On a robot's front lid, a narrow sensor housing shelters a lidar that stands in front of it and carries a camera. Its front panel is wanted here. Measured from the housing's back face and the lid's surface, the lidar is 100 mm across, 72 mm high and centred 85 mm forward; it must see past the housing on both sides and be covered from above. The camera's bracket (0.2 kg with the camera) bolts on 144 mm forward and 124 mm up, with two M4 screws 40 mm apart, and the camera's USB plug, 16 × 8 mm, has to pass through 48 mm left of centre, 130 mm up. The side plates' inner faces are 197 mm apart, and the housing's lid rests at 150 mm. It stands in the rain. Quantity: 100 a year.

The panel must stay behind the lidar at the bottom and reach over it at the top. One strip of 1.5 mm 5052 aluminium with two opposite bends does both, with no seam over the lidar.

- **Lower face:** 27 mm forward, 8 mm clear of the lidar's back.
- **Underside:** at 101 mm, 29 mm above the lidar.
- **Upper face:** at 144 mm, where the bracket needs it. The lidar ends at 135 mm, so it is covered.

At 196.8 mm wide the panel leaves 0.1 mm at each side plate, close enough to weld thin sheet.

The camera is light, so the sheet needs no stiffener. Two 5.4 mm holes take pressed-in M4 nuts, as 1.5 mm is too thin for a thread. The lead's hole is 18 mm, because the plug measures 17.9 mm across its corners. Once the plug is through, a split rubber grommet for an 18 mm hole and a 1.5 mm panel closes it around the 4 mm lead and keeps the rain out.

CAD program (CadQuery, mm):

```python
"""Mast front."""

import cadquery as cq

THIN = 1.5
WELD_GAP = 0.2
CLINCH = {3: (4.2, 6.3, 1.5), 4: (5.4, 7.9, 2), 5: (6.4, 8.7, 2), 6: (8.7, 11, 4)}  # hole, body, height
MAST_X = 100
MAST_L = 144
MAST_H = 150
COLUMN = 27
HEAD_Z = 101
MAST_CABLE_HOLE = 18
CAMERA_SCREWS = 40
ARM_SCREW_Z = 124
CAMERA_CABLE = (-48, 130)

MAST_IN = MAST_X - THIN - WELD_GAP / 2
BEND = 2 * THIN  # outside radius; the inside radius is THIN

front = (
    cq.Workplane("YZ")
    .moveTo(COLUMN, 0)
    .lineTo(COLUMN, HEAD_Z - THIN)
    .tangentArcPoint((THIN, THIN))
    .lineTo(MAST_L - BEND, HEAD_Z)
    .tangentArcPoint((BEND, BEND))
    .lineTo(MAST_L, MAST_H)
    .lineTo(MAST_L - THIN, MAST_H)
    .lineTo(MAST_L - THIN, HEAD_Z + BEND)
    .tangentArcPoint((-THIN, -THIN))
    .lineTo(COLUMN + THIN, HEAD_Z + THIN)
    .tangentArcPoint((-BEND, -BEND))
    .lineTo(COLUMN - THIN, 0)
    .close()
    .extrude(MAST_IN, both=True)
)

holes = (
    cq.Workplane("XZ", origin=(0, MAST_L, 0))
    .pushPoints([(-CAMERA_SCREWS / 2, ARM_SCREW_Z), (CAMERA_SCREWS / 2, ARM_SCREW_Z)])
    .circle(CLINCH[4][0] / 2)
    .extrude(THIN)
    .pushPoints([CAMERA_CABLE])
    .circle(MAST_CABLE_HOLE / 2)
    .extrude(THIN)
)

result = front.cut(holes)
```
